- Fixed vertical tail of a 240 g model glider; keeps it pointing straight. No rudder.
- Datum: x aft from the line of the two tailplane screws, z up from the boom axis.
- Fairing: 8.1 mm groove above an 8 mm boom, x −128 to −48.5, top at z 7 to 8, rising to 12 over the last 20 mm.
- Tailplane top: from x −48.5 aft, z 17.8 at the datum, rising 3° aft.
- Foot on the tailplane: plate 10 × 19 × 1.2 mm, two upright cheeks 8 mm long, 7 mm high, 4.2 mm apart inside. The fin is glued to fairing, boom and foot.
- Elevator: hinge at x 22, swings 20° up, chord 19 mm.
- Side area above the tailplane: at least 1 dm².
- Load: about 1 N sideways. Every gram here needs more weight in the nose.
- 10,000 a year, outdoors.

Weight at the tail counts twice, so the fin is expanded polypropylene at 30 g/l, bead-moulded and parted on its chord plane. It stands about 109 mm above the tailplane with 1.2 dm² of side area.

It is 7 mm thick at the root and 3.3 mm at the tip. Only the front 63 mm of the root is glued into the fairing; behind, the foot alone holds it. If the front takes all of a 1 N side load, 50 mm above the tailplane and so 60 mm above the fairing, the foam sees about 0.13 MPa. It tears only near 0.4 MPa but starts to crush at roughly 0.15 MPa, so it holds with little to spare. Load a moulded fin so before the series starts; if it keeps a bend, make the root 8 mm thick, which the groove still takes and which brings the stress down to 0.10 MPa. The trailing edge is 2.5 mm thick so that beads fill it.

The root has two levels. In front, an 8 mm wide keel drops into the fairing's groove and closes it over the boom, which gives a long glue joint. Behind, the root is cut to the tailplane's top, with a recess for the foot's plate and a 4.2 mm waist between its cheeks.

The trailing edge leans aft as it rises. Low down it ends ahead of the hinge, so the raised elevator clears it.

CAD program (CadQuery, mm):

```python
"""Fin. Drawn in the aircraft's frame, x aft from the nose and z up from the belly: the brief's datum is at x 647, z 20."""

import math
import cadquery as cq

WING_PITCH = -2
TRAILING_EDGE = 2.5  # thick enough to fill
BOOM_Z = 20
BOOM_D = 8
FAIRING_ROWS = [  # x, half width, bottom, top, lower and upper corner radius, flare of the sides
    (519, 7.3, 12.4, 27.2, 7, 3.2, 0.4), (535, 7.9, 11.5, 27.6, 7.5, 3.2, 0.4), (578, 8.2, 10.5, 28, 7.8, 3.2, 0.6), (598, 7, 10.3, 32.4, 7.8, 3.5, 6),
    (625, 7.6, 10.8, 32.6, 7.8, 3.5, 3), (644, 8.4, 11.5, 33, 7.8, 3.5, 0.6)]
TAIL_Z, TAIL_THICK = 34.8, 6
DECALAGE = 1  # the wing's flat underside stands so much nose-up against the tailplane, and its chord 1.5: it glides hands-off at about 8 m/s
TAIL_ROWS = [  # span, leading edge, trailing edge, thickness
    (0, 599, 688, TAIL_THICK), (35, 601, 688, 5.9), (65, 607, 687, 5.5), (90, 616, 685, 5), (110, 626, 682, 4.4),
    (123, 636, 678, 4), (131, 646, 674, 3.6), (134, 656, 670, 3.3)]
TAIL_SCREW_X = 647
FIN_ROWS = [  # z, leading edge, trailing edge, thickness
    (26, 534, 662.5, 7), (50, 546, 669, 6.8), (75, 559, 675.5, 6.3), (104, 576.5, 681.5, 5.5), (125, 593, 685, 4.8),
    (137, 606, 686, 4.2), (143.5, 620, 686, 3.7), (146.5, 642, 684, 3.3)]
FIN_FOOT, FIN_CHEEK, FIN_WAIST = (10, 19, 1.2), (8, 1, 7), 4.2
TAIL = cq.Location((TAIL_SCREW_X, 0, TAIL_Z), (0, WING_PITCH - DECALAGE, 0)) * cq.Location((-TAIL_SCREW_X, 0, 0))


def even(rows, count, bends=0):
    """Rows at even steps, on curves through the given ones that never overshoot. The next `bends` columns count in a step's length."""
    steps = [math.hypot(*(v - u for u, v in zip(a[:bends + 1], b))) for a, b in zip(rows, rows[1:])]
    rates = [[(v - u) / h for u, v in zip(a, b)] for a, b, h in zip(rows, rows[1:], steps)]
    slopes = [rates[0], *([2 * p * q / (p + q) if p * q > 0 else 0 for p, q in zip(a, b)] for a, b in zip(rates, rates[1:])), rates[-1]]
    out = []
    for i in range(count):
        s, k = i * sum(steps) / (count - 1), 0
        while k < len(steps) - 1 and s > steps[k]:
            s, k = s - steps[k], k + 1
        t, h = s / steps[k], steps[k]
        out.append([(1 + 2 * t) * (1 - t) ** 2 * a + t * (1 - t) ** 2 * h * p + t * t * (3 - 2 * t) * b + t * t * (t - 1) * h * q
                    for a, b, p, q in zip(rows[k], rows[k + 1], slopes[k], slopes[k + 1])])
    return out


def tail_section(z, lead, trail, thick):
    """A flat plate with a round nose and a tapered tail, about y = 0."""
    chord, half, edge = trail - lead, thick / 2, TRAILING_EDGE / 2
    front, back, prow = lead + 0.22 * chord, lead + 0.68 * chord, lead - 0.03 * chord
    nose = (front, lead + 0.02 * chord, prow)
    return (
        cq.Workplane("XY", origin=(0, 0, z))
        .moveTo(trail, -edge)
        .lineTo(trail, edge)
        .bezier([(trail, edge), (back + 0.1 * chord, half), (back, half)])
        .lineTo(front, half)
        .bezier([(x, half) for x in nose] + [(x, -half) for x in reversed(nose)])
        .lineTo(back, -half)
        .bezier([(back, -half), (back + 0.1 * chord, -half), (trail, -edge)])
        .close()
        .val()
    )


def block(x_from, x_to, y_from, y_to, z_from, z_to):
    """A box between two corners."""
    return (
        cq.Workplane("XY", origin=(x_from, y_from, z_from))
        .box(x_to - x_from, y_to - y_from, z_to - z_from, centered=False)
    )


lead = TAIL_ROWS[0][1] - 0.5
fin = cq.Workplane(obj=cq.Solid.makeLoft([tail_section(*row) for row in even(FIN_ROWS, 20, bends=2)]))

# The keel closes the fairing's groove over the boom
fin = fin.union(block(FAIRING_ROWS[0][0], lead + 1, -BOOM_D / 2, BOOM_D / 2, BOOM_Z + BOOM_D / 2, FAIRING_ROWS[0][3] - 0.4))

# seats for the foot's plate and cheeks
seat = cq.Workplane("XY", origin=(TAIL_SCREW_X, 0, TAIL_THICK / 2))
plate = seat.box(FIN_FOOT[0] + 0.2, 20, 2 * FIN_FOOT[2], combine=False)
cheeks = (
    cq.Workplane("XY", origin=(TAIL_SCREW_X, 0, TAIL_THICK / 2))
    .rarray(1, FIN_WAIST + 4, 1, 2)
    .box(FIN_CHEEK[0] + 0.2, 4, FIN_FOOT[2] + FIN_CHEEK[2] + 0.2, centered=(True, True, False))
)
tailplane = block(lead, 700, -10, 10, -TAIL_Z, TAIL_THICK / 2).union(plate).union(cheeks)

result = fin.cut(cq.Workplane(obj=tailplane.val().moved(TAIL)))
```
